A drone's 75 V supply runs in two copper bars, one above the other, in a closed bay. This part holds both at one station. Heights are from the bay's floor, sideways sizes from the bars' centreline.
- Lower bar: 16 mm wide, 6 mm thick, underside at 6 mm. It rests on a pad and must be held down.
- Upper bar: the same section, underside at 34 mm. A 4.2 × 16 tapping screw comes down through it on the centreline.
- The part stands on a base 3 mm thick, over a 2 mm floor. Two 4.2 × 16 tapping screws come up through both, 14 mm to each side.
- Foot room on the base: 16 mm along the bars, 39 mm across.
- It must insulate the bars from each other, and carry half the upper bar's 0.33 kg.
- 100 a year, without tooling.

The part must insulate, clamp one bar and carry another, so I make it a small arch over the lower bar. PA12 printed from powder insulates, and needs no tool at 100 a year.

The arch is 14 mm thick along the bars. Its tunnel is 16.8 mm wide and its roof lies at 12 mm, exactly the top of the lower bar. The feet end at 3.8 mm, 0.8 mm above the base. Feet that met the base just as the roof met the bar would be no clamp: a tunnel printed 0.3 mm too high would leave the bar 0.3 mm loose. Tunnel and pad can each be 0.3 mm out, which still leaves 0.2 mm of the gap. So the two foot screws always draw the roof onto the bar, and they have 10.2 mm in the nylon. The outside narrows from 38 mm at the feet to 16 mm under the upper bar.

All three screws cut their own threads in 3.4 mm holes. The foot holes are 11.7 mm deep for 10.2 mm of screw, and the top one is 11.5 mm for 10 mm. The top hole ends at 22.5 mm, which leaves 10.5 mm of solid nylon between its end and the lower bar.

The model, in FreeCAD:

```python
"""Bus bridge. It clamps the lower bar (minus) on its pad, and carries the upper bar (plus)."""

import FreeCAD as App
import Part
from FreeCAD import Vector

BUS_W = 16
BUS_T = 6
BUS_Z = (34, 6)
BASE_T = 3
BRIDGE_FEET = (-14, 14)
FOOT_GAP = 0.8  # between feet and base, so that the screws draw the roof onto the lower bar


foot, sole, top = BRIDGE_FEET[1] + 5, BASE_T + FOOT_GAP, BUS_W / 2
points = [(-foot, sole), (foot, sole), (foot, 19), (top, BUS_Z[0]), (-top, BUS_Z[0]), (-foot, 19)]
outline = Part.makePolygon([Vector(-7, y, z) for y, z in points + points[:1]])
part = Part.Face(outline).extrude(Vector(14, 0, 0))
part = part.cut(Part.makeBox(16, 2 * (top + 0.4), BUS_Z[1] + BUS_T, Vector(-8, -top - 0.4, 0)))

bores = [Part.makeCylinder(3.4 / 2, 11.7, Vector(0, y, sole)) for y in BRIDGE_FEET]
bores.append(Part.makeCylinder(3.4 / 2, 11.5, Vector(0, 0, BUS_Z[0]), Vector(0, 0, -1)))
part = part.cut(bores)

result = part
Part.show(result)
```
